An exoskeleton's thighs and shins are set to length by a 40 x 12 mm bar that slides along the inner face of a link arm, and this part holds the bar there and carries the leg's cuff and front pad. Along the arm from the joint's axis, M5 screws come through at 125, 190 and 262 mm, 26.5 either side; the cuff needs M5 at ±14 and M4 at ±26 (8 either side) about 266 on a thigh or 182 on a shin; and the pad's block sits 35 mm forward of the centre line on M6 screws at 109 and 141, 9 mm in from the arm's inner face. Other parts leave room from 60 to 310 mm; at full length the bar's end lies at 200, with 82 N m in the bar's plane and 70 N m sideways, hand tools must lock it, and 400 a year serve both legs.

The bar must slide freely and then stand still, so it runs in a milled channel of 40.6 x 12.6 mm, closed by the link arm. The body is sawn from 70 x 20 mm flat bar in 6061-T6, 200 mm long, from 100 to 300 mm. At full length the bar still fills half of it.

Two M8 set screws through the wall lock the bar at 212 and 288 mm, both within that last half. At 76 mm apart they see 82 / 0.076 = 1.1 kN each at the drive's peak. The walls are 14.7 mm thick, which gives these threads and the pad's M6 a good length.

The floor is 7.4 mm, enough thread for the cuff's screws without their reaching the bar.

Cross holes go through both walls, and the floor has the thigh's and the shin's hole patterns. A few spare holes cost less than four versions, so one part serves every place.

The part in OpenSCAD (millimetres):

```openscad
// Guide. x runs down the link arm from the joint's axis, y across the bar's width and z outward, with the arm's inner face at z = 1; holes in both walls let it serve either leg.

$fn = 96;
eps = 0.01;

PITCH = 0.8;  // M5
CORE = 4.2;
BAR_T = 12;
ARM_Z = 1;
BAR_W = 40;
BAR_PLAY = 0.3;
BAR_STEP = ARM_Z - BAR_PLAY;  // height of the bar's outer face, which clears the link arm by the play
GUIDE_X = 200;
GUIDE_L = 200;
GUIDE_W = 70;
GUIDE_T = 20;
GUIDE_SCREWS = [for (x = [125, 190, 262], y = [-26.5, 26.5]) [x, y]];
GUIDE_IN = ARM_Z - GUIDE_T;
CLAMP_SCREWS = [212, 288];
THIGH_CUFF_X = 266;
CALF_CUFF_X = 182;
CUFF_SCREWS = [-14, 14];
SHELL_SCREWS = [for (x = [-26, 26], y = [-8, 8]) [x, y]];  // in two rows; they clamp the bare shell on the guide
BLOCK_X = 125;
BLOCK_SCREWS = [-16, 16];
BLOCK_SCREW_Z = -8;

CHANNEL = [BAR_W + 2 * BAR_PLAY, BAR_T + 2 * BAR_PLAY];
BAR_MID = BAR_STEP - BAR_T / 2;

// A hole that enters at the origin and runs along +z; point leaves the drill's cone.
module drill(d, depth, point = false) {
    tip = point ? d / 2 / tan(59) : 0;
    rotate_extrude()
        polygon([[0, -eps], [d / 2, -eps], [d / 2, depth], [0, depth + tip]]);
}

// Blind tapped hole, drilled three pitches deeper than the thread.
module tap(d, depth) {
    drill(d, depth);
    drill(CORE, depth + 3 * PITCH, point = true);
}

// Section across the bar: y to the right, z up.
module profile() {
    difference() {
        translate([-GUIDE_W / 2, GUIDE_IN])
            offset(r = 1) offset(delta = -1)
                square([GUIDE_W, GUIDE_T]);
        translate([-CHANNEL[0] / 2, ARM_Z - CHANNEL[1]])
            square([CHANNEL[0], CHANNEL[1] + eps]);
    }
}

module guide() {
    difference() {
        translate([GUIDE_X - GUIDE_L / 2, 0, 0])
            rotate([90, 0, 90])
                linear_extrude(GUIDE_L)
                    profile();

        for (p = GUIDE_SCREWS)
            translate([p[0], p[1], ARM_Z])
                rotate([180, 0, 0])
                    tap(5, 11.5);

        for (cuff = [THIGH_CUFF_X, CALF_CUFF_X]) {
            for (x = CUFF_SCREWS)
                translate([cuff + x, 0, GUIDE_IN])
                    drill(5, GUIDE_T);
            for (p = SHELL_SCREWS)
                translate([cuff + p[0], p[1], GUIDE_IN])
                    drill(4, GUIDE_T);
        }

        for (x = CLAMP_SCREWS)
            translate([x, -GUIDE_W / 2, BAR_MID])
                rotate([-90, 0, 0])
                    drill(8, GUIDE_W + eps);

        for (x = BLOCK_SCREWS)
            translate([BLOCK_X + x, -GUIDE_W / 2, BLOCK_SCREW_Z])
                rotate([-90, 0, 0])
                    drill(6, GUIDE_W + eps);
    }
}

guide();
```
